- Job: the slow wheel of a hand-driven worm gear that lifts a measuring head and must hold it when the knob is released.
- Worm: steel, module 1, one right-hand start, pitch diameter 16 mm. Ratio 30:1.
- Datum: the floor of the wheel's chamber, level with the end of the shaft's bush. The worm's axis passes 5 mm behind it, 23 mm from the wheel's axis.
- Shaft: 10 mm, with a 3 x 3 x 12 key standing 1.2 mm proud. A clip on the shaft sits 14 mm behind the datum.
- The chamber is a bore of 36 mm diameter.
- Torque: 1.4 N m from the head's weight, plus the slide's friction; about 7 N m for a moment when the head is wound against a stop and a clutch slips.
- Hand speed, greased once a year, clean room air.
- Quantity: 40 a year.

A worm slides along its wheel's teeth, so the wheel is phosphor bronze against the steel worm. The 23 mm centre distance, less the worm's 8 mm, gives a pitch radius of 15 mm: 30 teeth of module 1.

The rim is 9 mm wide and hollowed to a 7 mm throat radius, so it wraps round the worm. The gaps follow the worm's own form, and each tooth bears along a line; a plain helical gear would touch at a point. Its 33 mm outside diameter leaves 1.5 mm all round in the chamber. At the clutch's limit the teeth see 7000/15 = 467 N, roughly 145 MPa at the root, to be proved by test.

The 18 mm hub is 13.9 mm long and fills the space between floor and clip with 0.1 mm of play. It stands 0.4 mm proud of the rim, so the rim never rubs on the floor. Over the keyway 2.6 mm of hub remains.

The blank is turned, the keyway cut, and the teeth are milled last.

The part in FreeCAD (millimetres):

```python
"""Lift wheel.

z = 0 is the middle of the rim, in the plane of the worm's axis, 5 mm behind the chamber's floor; +z points toward the clip.
"""

import math
import FreeCAD as App
import Part
from FreeCAD import Vector

UP = Vector(0, 0, 1)
FAR = 400  # a cut that runs right through
EDGE = 0.5  # the gaps are cut so much longer than the rim is wide
MODULE, PRESSURE_ANGLE, BACKLASH = 1, 20, 0.08
WORM_D = 16
WORM_LEAD = math.pi * MODULE
WHEEL_RIM = 1.5 * MODULE  # beside its throat a worm wheel stands so far over the pitch circle
KNOB_Y = 195  # the worm's axis; here and in LIFT_HUB_Y, the hub's two ends, the chamber's floor lies at 190
LIFT_WHEEL_TEETH = 30
LIFT_WHEEL_W = 9
LIFT_SHAFT_D = 10
LIFT_HUB_D = 18
LIFT_HUB_Y = (190.1, 204)
LIFT_KEY, LIFT_KEYWAY = (3, 12, 1.8), 6.4  # keyed shaft 10: width, length and depth; the hub's keyway from the axis


def boss(d, z):
    """A cylinder on the Z axis between two heights."""
    return Part.makeCylinder(d / 2, z[1] - z[0], Vector(0, 0, z[0]))


def wheel_flank(teeth, z, side, height):
    """The point of a wheel's gap, in the plane z, that the worm's flank generates at that height over the pitch line."""
    pitch_r, slope, rise = teeth * MODULE / 2, math.tan(math.radians(PRESSURE_ANGLE)), WORM_LEAD / math.tau
    reach = WORM_D / 2 - height
    r = math.hypot(reach, z)
    flank = rise * math.asin(z / r) + side * (WORM_LEAD / 4 + BACKLASH / 2 - (r - WORM_D / 2) * slope)
    contact = -height / (rise * z / r ** 2 + side * slope * reach / r)  # there the flank's normal runs through the pitch line
    turn = App.Rotation(UP, math.degrees((flank - contact) / pitch_r))
    return turn.multVec(Vector(pitch_r + height, contact, z))


def wheel_gap_section(teeth, z):
    deepest = WORM_D / 2 - math.sqrt((WORM_D / 2 + MODULE) ** 2 - z ** 2)
    left, right = ([wheel_flank(teeth, z, side, height) for height in (deepest, (deepest + WHEEL_RIM) / 2, WHEEL_RIM)] for side in (-1, 1))
    root = (left[0] + right[0]) * 0.5 + App.Rotation(UP, 90).multVec(right[0] - left[0]) * 0.37  # fully rounded
    return Part.Wire([
        Part.Arc(left[2], left[1], left[0]).toShape(),
        Part.Arc(left[0], root, right[0]).toShape(),
        Part.Arc(right[0], right[1], right[2]).toShape(),
        Part.LineSegment(right[2], left[2]).toShape(),
    ])


def wheel_rim(teeth, width):
    """A worm wheel's blank about z = 0, with the throat that wraps round the worm."""
    rim = boss(teeth * MODULE + 2 * WHEEL_RIM, (-width / 2, width / 2))
    throat = Part.makeTorus((teeth * MODULE + WORM_D) / 2, WORM_D / 2 - MODULE)
    # the seams of the round faces lie in a gap, so that no tooth is split
    return rim.cut(throat).rotated(Vector(0, 0, 0), UP, 180 / teeth)


def cut_wheel(wheel, teeth, width):
    """Gaps that are the right-hand worm's envelope, so that the teeth bear along a line. A tooth stands on +x."""
    sections = [wheel_gap_section(teeth, k * (width + EDGE) / 4) for k in range(-2, 3)]
    gap = Part.makeLoft(sections, True, False, False, 8)
    return wheel.cut([gap.rotated(Vector(0, 0, 0), UP, (i + 0.5) * 360 / teeth) for i in range(teeth)])


def lift_wheel_blank():
    rim = wheel_rim(LIFT_WHEEL_TEETH, LIFT_WHEEL_W)
    hub = boss(LIFT_HUB_D, (LIFT_HUB_Y[0] - KNOB_Y, LIFT_HUB_Y[1] - KNOB_Y))
    return rim.fuse(hub).removeSplitter().cut(boss(LIFT_SHAFT_D, (-FAR, FAR)))


keyway = Part.makeBox(LIFT_KEYWAY, LIFT_KEY[0], 2 * FAR, Vector(0, -LIFT_KEY[0] / 2, -FAR))
wheel = lift_wheel_blank().cut(keyway)  # keyed hub 10
result = cut_wheel(wheel, LIFT_WHEEL_TEETH, LIFT_WHEEL_W)
Part.show(result)
```
